- Hangs under a robot's turret and ends its swing by meeting one of two fixed rubber buffers.
- Datum: turning axis, x forward, z 0 at the turret's underside, mm.
- Mounting: the aluminium turret has a boss 70 (x) by 88 (y), 46 high, centred on (−304, 5).
- Buffers: 50 across, centred at z −48. At contact their flat faces cross x −304 at y −37 and y 40, tilted 28° and 6° to the x axis; both spread outward. The middles of these faces are then at x −320 and x −301.
- Room: between radii 278 and 330, and above z −80.
- Load: the drive's peak of 2,900 Nm, which is 9.5 kN at radius 304, either way; a full-speed hit gives more.
- Paint booth, solvent wiping. 300 a year.

The load is a blow from the side, 48 mm below the face that holds the part. I use a solid block of S355, milled from bar and zinc-plated.

The body is 42 wide and 72 high, so it covers nearly the whole buffer on the y 40 side and passes 8 above the limit below. Its flanks are not parallel: each is cut to the slope of its own buffer's face. That makes the block 90 long outside and 64 inside.

On the other side the buffer's middle is at x −320, and the block's flat ends just there: it covers only about 25 of the 50, and the outer edge, rounded 3, would dig into bare rubber. The limit at radius 330 leaves no room for a wider block. So I ask the buffer's designer for a plate of aluminium bronze, 50 across and 8 thick, bonded to that buffer's face within the same overall length, to spread the blow. Half of the plate stands out past the block's flat, and 9.5 kN bends it there with about 95 MPa, which the bronze bears. It leaves 32 of the buffer's 40 for rubber, but presses on the full 50 across. A steel plate could strike sparks from the block in the solvent vapour. The bronze one needs an earth wire to the buffer's bracket, since metal that stands on rubber can take up charge when it is wiped.

A tenon of 42 × 60, 10 high, enters a pocket in the boss and takes the side force. Between its rounded corners it has 22 × 10 mm of flat end, so 9.5 kN presses on the aluminium with 43 MPa. Two M16 screws, 34 apart, clamp the block and keep it from tipping. But the tenon is as wide as the body, so only some 790 mm² of shoulder bears on the turret, 250 of it at the y 40 end. At the full torque of class 8.8, about 81 kN a screw, that end would press with 350 MPa, and the cast aluminium yields at about 200. I therefore set the screws' torque at 80 Nm only: that gives 31 kN each and 135 MPa there, and still holds four times the 0.5 kNm with which 9.5 kN tips the block. Their heads sink into counterbores 17 deep.

The model, in FreeCAD:

```python
"""Stop dog."""

import math
import FreeCAD as App
import Part
from FreeCAD import Vector

CLEAR = {3: 3.4, 4: 4.5, 5: 5.5, 6: 6.6, 8: 9, 10: 11, 12: 13.5, 16: 17.5}
A1_RANGE = (-274, 46)
STOP_ANGLE = 257
STOP_W = 140
STOP_LUG = 22
BUFFER_L = 40
OVERRUN = 3
DOG_X, DOG_W, DOG_H = -304, 42, 72
DOG_TENON = (DOG_X - DOG_W / 2, DOG_X + DOG_W / 2, -25, 35)
DOG_TENON_H = 10
DOG_SPOTS = ((DOG_X, -12), (DOG_X, 22))  # M16 screws, tightened to 80 Nm only: more crushes the turret's aluminium under the shoulder
DOG_HOLES = ((CLEAR[16], DOG_H + DOG_TENON_H), (26, 17))  # diameter, depth


def round_corners(solid, r):
    """Fillet the upright edges of a prism."""
    return solid.makeFillet(r, [e for e in solid.Edges if e.BoundBox.ZLength > 1])


def dog_outline():
    """Each flank is parallel to its buffer's face at contact."""
    def flank(a1, buffer):
        turn = math.radians(a1 - STOP_ANGLE)
        return [(x, round((buffer - x * math.sin(turn)) / math.cos(turn))) for x in DOG_TENON[:2]]

    return flank(A1_RANGE[1] + OVERRUN, -STOP_W / 2 - BUFFER_L) + flank(A1_RANGE[0] - OVERRUN, STOP_LUG - STOP_W / 2 + BUFFER_L)[::-1]


def dog_tenon():
    u0, u1, v0, v1 = DOG_TENON
    return round_corners(Part.makeBox(u1 - u0, v1 - v0, DOG_TENON_H, Vector(u0, v0, 0)), 10)


points = [Vector(x, y, -DOG_H) for x, y in dog_outline()]
body = Part.Face(Part.makePolygon(points + points[:1])).extrude(Vector(0, 0, DOG_H))
part = round_corners(body, 3).fuse(dog_tenon()).removeSplitter()

for d, depth in DOG_HOLES:
    for x, y in DOG_SPOTS:
        part = part.cut(Part.makeCylinder(d / 2, depth, Vector(x, y, -DOG_H)))

result = part.removeSplitter()
Part.show(result)
```
